In two joints of a robot, long bolts go in through a 226 mm opening behind the reducer. Afterwards the opening must be closed, and the joint's motor carried on the same axis. We need 600 of these closures a year.

Datum: the floor of a round recess, 264 across and 16 deep, with the 226 bore in it and eight M8 threads on a 244 circle. The motor's flange must lie level with the recess's rim, at +16. The motor has a 114.3 pilot 3 mm high, four M12 on a 200 circle, and a 176 mm flange whose corners reach 114 from the axis. It has its own shaft seal, weighs 31 kg and peaks at 110 N m. Its input gear, 54 across, goes in with it. The reducer ends at −22.

Grease fills the space inside and must not leak. Motor and reducer may be 0.03 mm out of line at most, over all the fits between them.

Alignment rules here, so the plate is a turned disc of C45 whose two pilots are ground: a 226 spigot with 0.02 mm of play in the housing, and a 114.3 bore for the motor. At 0.01 mm of offset each, they leave 0.01 for the reducer's own fit.

The disc is 262 across. Its rim is 14 thick and takes the eight M8 screws, whose heads lie just outside the motor's corners. The middle stands up to 16 for the motor.

Two O-rings hold the grease. One lies in a groove round the spigot, the other under the motor's pilot, so that recess is 5.4 deep. The M12 threads are blind, 20 deep, and end inside the 28 mm thickness, so no grease creeps up the screws. A 70 mm bore lets the input gear through.

The part in build123d (millimetres):

```python
"""Motor plate."""

import math
from dataclasses import dataclass
from build123d import *

LEAD = 0.8
PILOT = 0.02
GROOVE_W = 3.9
GROOVE_H = 2.4
PITCH = {3: 0.5, 4: 0.7, 5: 0.8, 6: 1, 8: 1.25, 10: 1.5, 12: 1.75, 16: 2, 20: 2.5}
CLEAR = {3: 3.4, 4: 4.5, 5: 5.5, 6: 6.6, 8: 9, 10: 11, 12: 13.5, 16: 17.5}
SINK = {5: 10, 6: 11, 8: 14, 10: 17, 12: 20, 16: 26}
POINT, JIG_POINT = (math.tan(math.radians(90 - angle / 2)) for angle in (140, 118))  # height of a drill's point, per mm of radius: on the mill, and in a jig


@dataclass(frozen=True)
class Ring:
    """A ring of screws. It is symmetric about its first axis, on which a dowel may stand."""
    d: float
    size: int
    count: int
    angles: tuple = ()

    @property
    def points(self):
        return [polar(self.d / 2, a) for a in self.angles or [(k + 0.5) * 360 / self.count for k in range(self.count)]]

    @property
    def dowel(self):
        return [(-self.d / 2, 0)]


@dataclass(frozen=True)
class Motor:
    """A servo motor with brake and encoder, measured from its flange face. centre: the DIN 332 thread in its shaft's end."""
    frame: float
    length: float
    cap: float
    flange: float
    pilot: float
    pilot_length: float
    ring: Ring
    shaft: float
    shaft_length: float
    centre: int
    sockets: tuple

    recess = property(lambda m: m.pilot_length + GROOVE_H)  # with an O-ring under the pilot
    journal = property(lambda m: m.shaft + 6)
    shoulder = property(lambda m: m.pilot_length + 1)  # where the journal ends


BIG_MOTOR = Motor(176, 248, 55, 18, 114.3, 3, Ring(200, 12, 4), 35, 75, 12, ((88, 0, 160), (51, 0, 260)))
MOTOR_FACE = 30
PLATE_SEAT = 14
PLATE_D, PLATE_RIM, PLATE_SPIGOT, PLATE_BOLTS = 262, 14, (226, 12), Ring(244, 8, 8)


def top(z, x=0, y=0, turn=0):
    return Plane((x, y, z), (*polar(1, turn), 0), (0, 0, 1))


def polar(r, angle):
    return r * math.cos(math.radians(angle)), r * math.sin(math.radians(angle))


def grooved(r, z):
    """An O-ring groove in a round face, on the way up."""
    return [(r, z - GROOVE_W / 2), (r - GROOVE_H, z - GROOVE_W / 2), (r - GROOVE_H, z + GROOVE_W / 2), (r, z + GROOVE_W / 2)]


def corners(points):
    """Each corner with the ways to its neighbours, and its radius."""
    spots = [Vector(*p[:2]) for p in points]
    for k, (p, spot) in enumerate(zip(points, spots)):
        yield spot, (spots[k - 1] - spot).normalized(), (spots[(k + 1) % len(spots)] - spot).normalized(), p[2] if len(p) > 2 else 0


def outline(points):
    runs = []
    for spot, a, b, r in corners(points):
        half = math.radians(a.get_angle(b)) / 2
        runs.append((spot + a * (r / math.tan(half)), spot + (a + b).normalized() * (r / math.sin(half) - r), spot + b * (r / math.tan(half)), r))
    edges = []
    for (start, middle, end, r), after in zip(runs, [*runs[1:], runs[0]]):
        if r:
            edges.append(Edge.make_three_point_arc(start, middle, end))
        if (after[0] - end).length > 1e-5:
            edges.append(Edge.make_line(end, after[0]))
    return Face(Wire(edges))


def spin(at, points, mode=Mode.ADD):
    """Revolves an outline of (radius, height) about the plane's normal."""
    section = Plane(at.origin, at.x_dir, at.x_dir.cross(at.z_dir)) * outline(points)
    return revolve(section, Axis(at.origin, at.z_dir), mode=mode)


@dataclass
class Holes:
    """Holes under a plane: "drill", "tap" or "ream". sink: a counterbore's diameter and depth; cone: a countersink; jig: drilled in a jig; fine: a pitch that isn't the coarse one."""
    name: str
    at: Plane
    points: list
    kind: str
    d: float
    depth: float
    blind: bool = True
    sink: tuple = ()
    cone: float = 0
    jig: bool = False
    fine: float = 0

    pitch = property(lambda h: h.fine or PITCH[h.d])

    @property
    def drill(self):
        return round(self.d - self.pitch, 1) if self.kind == "tap" else self.d - (0.1 if self.jig else 0.2) * (self.kind == "ream")

    @property
    def drill_depth(self):
        return self.depth + (2 * self.pitch if self.kind == "tap" else 2 * (self.kind == "ream" and not self.jig))

    def tools(self):
        r, pilot = self.d / 2, self.drill / 2
        over = 0.5 * self.jig
        mouth = [(self.sink[0] / 2, 0), (self.sink[0] / 2, -self.sink[1]), (r, -self.sink[1])] if self.sink else [(r, over)]
        if self.cone:
            mouth = [(self.cone / 2 + over, over), (mouth[0][0], mouth[0][0] - self.cone / 2), *mouth[1:]]
        floor = [(0, -self.depth)]
        if self.blind:
            floor = [(pilot, -z) for z in sorted({self.depth, self.drill_depth}) if pilot < r] + [(0, -self.drill_depth - (JIG_POINT if self.jig else POINT) * pilot)]
        tool = spin(Plane.XY, [(0, mouth[0][1]), *mouth, (r, -self.depth), *floor], Mode.PRIVATE)
        return [self.at.location * Pos(*p) * tool for p in self.points]


def tapped(name, at, ring, depth, **more):
    return Holes(name, at, ring.points, "tap", ring.size, depth, **more)


def cleared(name, at, ring, depth, sunk=0, **more):
    return Holes(name, at, ring.points, "drill", CLEAR[ring.size], depth, False, (SINK[ring.size], sunk) if sunk else (), **more)


def machine(cuts):
    add([tool for cut in cuts for tool in cut.tools()], mode=Mode.SUBTRACT)


def eased(points):
    return [tuple(p)[:2] for spot, a, b, c in corners(points) for p in ((spot + a * c, spot + b * c) if c else (spot,))]


PLATE_T, PLATE_GROOVE = MOTOR_FACE - PLATE_SEAT, -8


def motor_plate_profile():
    r, spigot, low, pilot, floor = PLATE_D / 2, (PLATE_SPIGOT[0] - PILOT) / 2, -PLATE_SPIGOT[1], BIG_MOTOR.pilot / 2, PLATE_T - BIG_MOTOR.recess
    return eased([(35, low, 0.5), (spigot, low, LEAD), *grooved(spigot, PLATE_GROOVE), (spigot, 0), (r, 0, 0.5), (r, PLATE_RIM, 0.5), (114, PLATE_RIM), (114, PLATE_T, 0.5), (pilot, PLATE_T, LEAD), (pilot, floor), (35, floor)])


def motor_plate_cuts():
    """The motor's screws end blind, clear of the grease."""
    return [cleared("plate screws", top(PLATE_RIM), PLATE_BOLTS, PLATE_RIM, jig=True), tapped("motor screws", top(PLATE_T), BIG_MOTOR.ring, 20, jig=True)]


profile = motor_plate_profile()
cuts = motor_plate_cuts()

with BuildPart() as part:
    spin(Plane.XY, profile)
    if cuts:
        machine(cuts)

result = part.part
```
